Design the strip that closes the slot of a linear axis to IP40 while a driver travels through it at 0.5 m/s. Heights are in mm from the frame's top face, widths from the slot's middle.

The frame is 356 long. Its slot is 8 wide; above that lies a seat with a 12 mm mouth, lips 0.9 thick, then widening at 45° to a floor at -2.1. At each end the strip runs 8 mm into a cover's 9.5 mm deep pocket, where it is pressed on an anvil 8.4 wide at -0.7.

The driver's crown, 6.4 wide, lifts the strip by 7.7 and lets it down again on 49 mm radii, which takes 2 mm of extra length. On one side an arm passes 1.6 below the crown. Two runners, 4.9 to 5.7 from the middle, press the strip home. A new strip must thread through the carriage from either end. Range -10 to 60 °C. We build 1,500 axes a year, one strip each.

The strip must snap in and out on every pass, so it is a flexible extrusion in TPU, cut to length.

It is 11.8 mm wide in the 12 mm mouth and stands on two legs 0.9 mm thick. Each ends in a round foot that reaches 0.4 mm under a lip. The top is crowned by 0.5 mm, and the crown bends to let the feet pass. The legs are 10 mm apart inside, which clears the 6.4 mm driver and the anvil. They hang 1.4 mm, just above the arm at 1.6.

Overall height is 2.6 mm. The soles lie about 1.7 mm from the section's centroid, so on a 49 mm radius they strain by 1.7 / 49 = 3.5%. Life at that strain is to be tested.

Length is 356 + 2 x 8 + 2 for the wave = 374 mm. Both ends are bevelled at 45° to find their way through the carriage.

The model, in build123d:

```python
"""Cover band. Straight, as it is extruded and as it lies in its seat; x = 0 is one end, y = -9.4 the slot's middle, z = 52.5 the frame's top face."""

from math import hypot, radians, tan
from build123d import *

X = Vector(1, 0, 0)
Y = Vector(0, 1, 0)
STROKE = 200
LENGTH = 196 + STROKE
BAND_Y = -9.4
DRIVE_COVER_T, END_COVER_T = 23, 17
BAND_POCKET_DEPTH = 9.5
PROFILE_L = LENGTH - DRIVE_COVER_T - END_COVER_T
PROFILE_H = 52.5
DIE_R = 0.4  # least corner of an extrusion
BAND_W, BAND_CROWN, BAND_CROWN_W = 11.8, 0.5, 5
BAND_TOP, BAND_UNDER, BAND_BOTTOM = PROFILE_H + BAND_CROWN, 51.8, 50.4  # crown, underside between the legs, soles
BAND_LEG, BAND_FOOT_R, BAND_CATCH = 0.9, 0.55, 0.4  # each leg ends in a round foot that reaches under a lip; the crown is their spring
BAND_MOUTH = 12
BAND_L = PROFILE_L + 2 * (BAND_POCKET_DEPTH - 0.5)  # 2 of it go into the wave
BAND_BEVEL = 45  # of both ends, so that it threads through the slide either way


def symmetric(half, middle=0):
    """A whole outline from the corners of its right half."""
    return [(middle + a, b) for a, b in half] + [(middle - a, b) for a, b in reversed(half)]


def outline_face(corners):
    with BuildSketch() as sketch:
        with BuildLine():
            Polyline(corners, close=True)
        make_face()
    return sketch.sketch


def corners_at(sketch, points):
    return [v for v in sketch.vertices() if any(hypot(v.X - a, v.Y - b) < 0.01 for a, b in points)]


def band_section():
    """A crowned strip on two legs whose feet clip under the profile's lips."""
    inner, foot_z, foot_out = BAND_W / 2 - BAND_LEG, BAND_BOTTOM + BAND_FOOT_R, BAND_MOUTH / 2 + BAND_CATCH
    with BuildSketch() as section:
        add(outline_face(symmetric([(inner, BAND_UNDER), (inner, foot_z), (BAND_W / 2, foot_z), (BAND_W / 2, PROFILE_H), (BAND_CROWN_W / 2, BAND_TOP)], BAND_Y)))
        fillet(corners_at(section, symmetric([(inner, BAND_UNDER)], BAND_Y)), DIE_R)
        with Locations(symmetric([((inner + foot_out) / 2, foot_z)], BAND_Y)):
            SlotOverall(foot_out - inner, 2 * BAND_FOOT_R)
    return section.sketch


rise = BAND_TOP + 1 - BAND_BOTTOM
with BuildPart() as band:
    extrude(Plane.YZ * band_section(), amount=BAND_L, dir=X)
    side = symmetric([(BAND_L / 2, BAND_BOTTOM), (BAND_L / 2 - rise * tan(radians(BAND_BEVEL)), BAND_BOTTOM + rise)], BAND_L / 2)
    extrude(Plane.XZ.offset(-BAND_Y) * outline_face(side), amount=BAND_W, dir=Y, both=True, mode=Mode.INTERSECT)

result = band.part
```
